The base of a floor-standing welding robot carries its upright first axis, J1. Datum: the floor and J1; the robot reaches toward -x. 300 a year.

- Floor plate: four M16 anchors on a 320 mm square; 12 mm dowels at (160, -100) and (-160, 100).
- J1 reducer: 136 mm round, to be centred, face at z 137, M14 threads opening downward at (±42, 0) and (±39, ±28). Peak torque 1029 N m.
- Turning turret skirt at z 224, sealed to the base by a 334 mm axial lip seal.
- Cable harness: loops round J1 between radii 110 and 155, above z 172 no farther out than 151. Its saddle stands at z 23, on M5 screws at (0, 104) and (0, 156).
- Connector plate at x 270: M5 screws at y ±105, z 33, 112, 191, and y ±40, z 33, 191.
- Stop lug on a flat at x -176: M10 screws at z 186 and 209, in 16 mm sleeves let in 8 mm. Crash load 28 kN sideways at z 215.
- J1 grease outlet: M12 pipe from the pedestal out through the drum, at z 128 and 70 degrees from +x toward +y, between the harness's lower and upper runs.
- Connector box: lid on a seat at z 203, with M5 screws at (261, 0), (261, ±90) and (196, ±104); M16 vent in the -y side at x 246, z 126; three M5 earth screws in the floor at x 223, y -2, 35 and 72.
- Dust and splashes, IP54.

The reducer needs a stiff seat in the middle, with a clear ring round it for the harness. That makes a pedestal inside a drum. Grey iron, sand cast on two cores, gives both in one piece, with the connector box cast on.

The reducer's threads open downward, so the pedestal is hollow from below and the bolts pass up through an 18 mm web. A seat 6 mm deep centres the reducer. The drum's wall is 8 mm and the box's 7. The foot is 365 mm square and 20 thick, with 24 mm pads at the anchors.

The crash load acts above both lug screws, so the upper sleeve takes 28 × 29/23 = 35 kN. On 16 × 8 mm that is about 276 MPa of bearing pressure, which grey iron stands in compression. The drum is thickened to a 25 mm boss there. It reaches in to radius 151, and the harness passes it with no room to spare. A sand casting can come out 1 or 2 mm thicker there and would chafe the cables as J1 turns, so the harness must be led 3 mm farther in above z 172; toward the pedestal it has room.

The rim is milled at z 222, which leaves a 2 mm seam for the seal's lip.

CAD program (CadQuery, mm):

```python
"""Base."""

import math
import cadquery as cq

DRAFT = 1.2                               # degrees on cast walls
STOCK = 2.5                               # on cast faces that are machined
LEAD_IN = 0.6
PITCH = {5: 0.8, 12: 1.5}
CLEAR = {14: 15.5}
CORD = 2
GROOVE_DEEP = 1.55
BOLT_RING = {14: 16}                      # bore of the O-ring that keeps the grease from a carrier bolt
PLUG_THREAD, PLUG_SEAT = 12, 20           # grease ports
SEAL_WIDE = 4
SEAL_DEEP = 3
MARK_WIDE, MARK_DEEP = 4, 1.5             # an axis is at zero when a key of this width lies in the marks of both its links
STOP_SLEEVE = (16, 11, 16)                # hardened sleeves round the stop lug's screws take its sideways load: outside, bore, length

OUTPUT_D = 136                            # the RV40 reducer's carrier
BOLT_ROW = (42, 39, 28)                   # the middle bolt's x, and the outer bolts' x and y
REGISTER = 6                              # depth of the seats that centre the carriers


def polar(r, angle, at=(0, 0)):
    return (at[0] + r * math.cos(math.radians(angle)), at[1] + r * math.sin(math.radians(angle)))


def four(u, v, at=(0, 0)):
    return [(at[0] + a * u, at[1] + b * v) for a, b in ((1, 1), (-1, 1), (-1, -1), (1, -1))]


def rect(u0, u1, v0, v1, r=0):
    outline = cq.Sketch().push([((u0 + u1) / 2, (v0 + v1) / 2)]).rect(u1 - u0, v1 - v0).reset()
    return outline.vertices().fillet(r).reset() if r else outline


def prism(outline, plane, start, end):
    """Extrudes a sketch between two levels."""
    return cq.Workplane(plane).workplane(offset=start).placeSketch(outline).extrude(end - start)


def drafted(outline, height):
    """Extrudes a sketch with draft."""
    return cq.Workplane("XY").placeSketch(outline).extrude(height, taper=DRAFT)


def drill(places, profile):
    """Holes with a profile of (radius, level), at the points on a workplane."""
    tool = cq.Workplane("XZ").polyline(profile).close().revolve(360, (0, 0, 0), (0, 1, 0)).val()
    return places.eachpoint(lambda place: tool.moved(place), True)


def tap(places, d, deep):
    """Blind tapped holes."""
    r, cone = d / 2, math.tan(math.radians(20))
    core, drilled = r - PITCH[d] / 2, deep + 2 * PITCH[d]
    return drill(places, [(0, -drilled - core * cone), (core, -drilled), (core, -deep), (r, -deep), (r, 0), (0, 0)])


FOOT, FOOT_THICK, FOOT_PAD, PAD_HIGH = 365, 20, 60, 24
ANCHORS, JACK_HOLES = four(160, 160), four(135, 164)
FLOOR_PINS = [(160, -100), (-160, 100)]      # two dowels of 12 place the robot on its floor plate
DRUM_R, DRUM_TOP, DRUM_WALL, STRIP_WIDE, DRUM_SEAM = 181, 222, 8, 30, 192
RIM_INSIDE, WAIST_SEAL_R = 162, 167
BOX_HALF, BOX_BACK, BOX_TOP, BOX_WALL, SHEET = 119, 270, 205, 7, 2
VENT_X, VENT_Z = 246, 126
WAIST_FACE, PEDESTAL_R, CARRIER_WEB, BASE_FLOOR = 137, 77, 18, 15    # the pedestal under the J1 carrier
OUTLET_ANGLE = 70
OUTLET_Z = 128
OUTLET_START = 30
GREASE_WAY = 6
PIPE_HOLE = 16
OUTLET = cq.Plane(origin=(0, 0, OUTLET_Z), xDir=(*polar(1, OUTLET_ANGLE + 90), 0), normal=(*polar(1, OUTLET_ANGLE), 0))
PIPE_SEAT, PIPE_WALL = PEDESTAL_R + 3, DRUM_R - 1.5
LUG_SEAT = -176
LUG_SCREWS = [(0, 209), (0, 186)]
LUG_BOSS = 25
MARK_PAD_R, MARK_PAD_HALF = 184, 8
WAIST_MARK = (WAIST_SEAL_R + 10, MARK_PAD_R + 3)
LID_FRONT = 186
SADDLE_R = 130
SADDLE_SPAN = 52
SADDLE_PAD = 23
BOX_OPENING, REAR_OPENING = rect(204, 252, -94, 94, 10), rect(-96, 96, 42, 182, 12)
LID_SCREWS = [(261, -90), (261, 0), (261, 90), (196, -104), (196, 104)]
PLATE_SCREWS = [*four(105, 79, (0, 112)), *four(40, 79, (0, 112)), (-105, 112), (105, 112)]
CARRIER_BOLTS = [*four(BOLT_ROW[1], BOLT_ROW[2]), (BOLT_ROW[0], 0), (-BOLT_ROW[0], 0)]
SADDLE_SCREWS = [(0, SADDLE_R + s * SADDLE_SPAN / 2) for s in (-1, 1)]
EARTH_SCREWS = [(223, y) for y in (-2, 35, 72)]      # in the box's floor

# the walls, drafted up from the foot's top
half = FOOT / 2
high = DRUM_TOP - FOOT_THICK
shell = drafted(rect(-half, half, -half, half, 12), FOOT_THICK).mirror("XY")
for u, v in four(half - FOOT_PAD / 2 - 0.5, half - FOOT_PAD / 2 - 0.5):
    pad = rect(u - FOOT_PAD / 2, u + FOOT_PAD / 2, v - FOOT_PAD / 2, v + FOOT_PAD / 2, 11.5)
    shell = shell.union(drafted(pad, PAD_HIGH - FOOT_THICK))
lean = high * math.tan(math.radians(DRAFT))      # the rib that ends in the zero mark's pad
shell = (
    shell
    .union(drafted(cq.Sketch().circle(DRUM_R), high))
    .union(drafted(cq.Sketch().circle(DRUM_R + 0.6), DRUM_SEAM - FOOT_THICK))
    # flat strips up the drum, at both sides and in front
    .union(drafted(rect(-STRIP_WIDE / 2 - 2, STRIP_WIDE / 2 + 2, 0.2 - half, half - 0.2), high - 26))
    .union(drafted(rect(0.2 - half, 0, -STRIP_WIDE / 2 - 4, STRIP_WIDE / 2 + 4), high))
    .union(drafted(rect(100, BOX_BACK + 8, -BOX_HALF, BOX_HALF), BOX_TOP - FOOT_THICK).edges("|X and >Z").fillet(1.5))
    .union(drafted(rect(-MARK_PAD_HALF - lean, MARK_PAD_HALF + lean, DRUM_R - 15, MARK_PAD_R + lean, 7), high))
    .translate((0, 0, FOOT_THICK))
)

# room for the harness loop, round the pedestal with its carrier seat
inside, seat_r, pedestal_top = DRUM_R - DRUM_WALL, OUTPUT_D / 2, WAIST_FACE + REGISTER
profile = [
    (0, WAIST_FACE), (seat_r, WAIST_FACE), (seat_r, pedestal_top - LEAD_IN), (seat_r + LEAD_IN, pedestal_top),
    (PEDESTAL_R, pedestal_top), (PEDESTAL_R, 116), (95, BASE_FLOOR), (inside, BASE_FLOOR),
    (inside - 3, DRUM_TOP - 22), (RIM_INSIDE, DRUM_TOP - 12), (RIM_INSIDE - 1, DRUM_TOP + 30), (0, DRUM_TOP + 30),
]
well = (
    cq.Workplane("XZ")
    .placeSketch(cq.Sketch().polygon([*profile, profile[0]]).vertices("<Y").fillet(8).reset())
    .revolve(360, (0, 0, 0), (0, 1, 0))
    .cut(prism(rect(-DRUM_R, LUG_SEAT + LUG_BOSS, -26, 26, 6), "XY", 172, DRUM_TOP + 1))
    .cut(prism(rect(-10, 10, 80, DRUM_R), "XY", 0, SADDLE_PAD))
    .cut(cq.Workplane(OUTLET).workplane(offset=PIPE_SEAT - 11).circle(PLUG_SEAT / 2 + 1).extrude(11))
)

# the box
side, floor = BOX_HALF - BOX_WALL, FOOT_THICK + BOX_WALL
box_room = (
    cq.Sketch()
    .polygon([(-side, floor), (side, floor), (side - 4, 189), (4 - side, 189), (-side, floor)])
    .vertices().fillet(6).reset()
)

# the pedestal is hollow from below
top = WAIST_FACE - CARRIER_WEB - STOCK
under = (
    cq.Workplane("XZ")
    .polyline([(0, -30), (87, -30), (87, 0), (64, top), (0, top)]).close()
    .revolve(360, (0, 0, 0), (0, 1, 0))
    .faces(">Z").edges().fillet(3)
)

body = (
    shell
    .cut(well)
    .cut(prism(box_room, "YZ", 120, BOX_BACK - 14))
    .cut(prism(REAR_OPENING, "YZ", BOX_BACK - 15, BOX_BACK + STOCK))
    .cut(prism(BOX_OPENING, "XY", 185, BOX_TOP + 25))
    .cut(under)
    # bolt seat
    .cut(cq.Workplane("XY", origin=(0, 0, top)).circle(61).extrude(STOCK))
    # plate seat
    .cut(cq.Workplane("YZ", origin=(BOX_BACK, 0, 0)).rect(2 * BOX_HALF + 2, 2 * BOX_TOP + 2).extrude(30))
    # lid seat
    .cut(prism(rect(LID_FRONT - 0.5, BOX_BACK + 16, -BOX_HALF - 12, BOX_HALF + 12, 11), "XY", BOX_TOP - SHEET, BOX_TOP + 1))
    # stop lug seat
    .cut(prism(rect(LUG_SEAT - 22, LUG_SEAT, -42, 42, 10.5), "XY", 172, DRUM_TOP + 1))
)

# seal groove and zero mark in the rim
body = body.cut(
    cq.Workplane("XY", origin=(0, 0, DRUM_TOP - SEAL_DEEP))
    .circle(WAIST_SEAL_R + SEAL_WIDE).circle(WAIST_SEAL_R).extrude(SEAL_DEEP + 1)
).cut(
    cq.Workplane("XY", origin=(0, sum(WAIST_MARK) / 2, DRUM_TOP - MARK_DEEP))
    .slot2D(WAIST_MARK[1] - WAIST_MARK[0] + MARK_WIDE, MARK_WIDE, 90).extrude(MARK_DEEP + 1)
)

# carrier bolts with their O-ring seats, and the grease way
waist = cq.Workplane("XY", origin=(0, 0, WAIST_FACE))
body = (
    body
    .cut(waist.pushPoints(CARRIER_BOLTS).circle(CLEAR[14] / 2).extrude(-CARRIER_WEB))
    .cut(waist.pushPoints(CARRIER_BOLTS).circle(BOLT_RING[14] / 2 + CORD).extrude(-GROOVE_DEEP))
    .cut(waist.pushPoints([polar(OUTLET_START, OUTLET_ANGLE)]).circle(GREASE_WAY / 2 + 1).extrude(-12))
)

# holes in the foot and in the box's floor
body = (
    body
    .cut(cq.Workplane("XY").pushPoints(FLOOR_PINS).circle(6).extrude(11))
    .cut(cq.Workplane("XY").pushPoints(SADDLE_SCREWS).circle(2.5).extrude(SADDLE_PAD))
    .cut(cq.Workplane("XY").pushPoints(ANCHORS).circle(9).extrude(PAD_HIGH))
    .cut(cq.Workplane("XY").pushPoints(JACK_HOLES).circle(5).extrude(PAD_HIGH))
    .cut(cq.Workplane("XY", origin=(0, 0, FOOT_THICK)).pushPoints(EARTH_SCREWS).circle(2.5).extrude(BOX_WALL))
)

# lid screws and connector plate screws
body = (
    body
    .cut(tap(cq.Workplane("XY", origin=(0, 0, BOX_TOP - SHEET)).pushPoints(LID_SCREWS), 5, 9))
    .cut(tap(cq.Workplane("YZ", origin=(BOX_BACK, 0, 0)).pushPoints(PLATE_SCREWS), 5, 9))
)

# stop lug screws and their sleeve holes
lug_face = cq.Workplane(cq.Plane(origin=(LUG_SEAT, 0, 0), xDir=(0, -1, 0), normal=(-1, 0, 0)))
sleeve_r, sleeve_deep = STOP_SLEEVE[0] / 2, STOP_SLEEVE[2] / 2 + 0.8
sleeve_tip = sleeve_r * math.tan(math.radians(90 - 118 / 2))
body = (
    body
    .cut(cq.Workplane("YZ", origin=(LUG_SEAT, 0, 0)).pushPoints(LUG_SCREWS).circle(5).extrude(LUG_BOSS))
    .cut(drill(lug_face.pushPoints(LUG_SCREWS),
               [(0, -sleeve_deep - sleeve_tip), (sleeve_r, -sleeve_deep), (sleeve_r, 0), (0, 0)]))
)

# the vent, square through the box's slanted wall
tilt, rise = math.radians(DRAFT), VENT_Z - FOOT_THICK
vent = cq.Plane(
    origin=(VENT_X, -BOX_HALF + rise * math.sin(tilt), FOOT_THICK + rise * math.cos(tilt)),
    xDir=(1, 0, 0),
    normal=(0, -math.cos(tilt), math.sin(tilt)),
)
body = body.cut(cq.Workplane(vent).workplane(offset=-BOX_WALL - 2).circle(8).extrude(BOX_WALL + 4))

# J1 grease outlet, and the hole for its pipe in the drum
outlet = cq.Workplane(OUTLET)
body = (
    body
    .cut(outlet.workplane(offset=PIPE_WALL - DRUM_WALL - 3).circle(PIPE_HOLE / 2).extrude(DRUM_WALL + 5))
    .cut(tap(outlet.workplane(offset=PIPE_SEAT).pushPoints([(0, 0)]), PLUG_THREAD, 11))
    .cut(outlet.workplane(offset=OUTLET_START).circle(GREASE_WAY / 2).extrude(PEDESTAL_R - 7 - OUTLET_START))
)

result = body
```
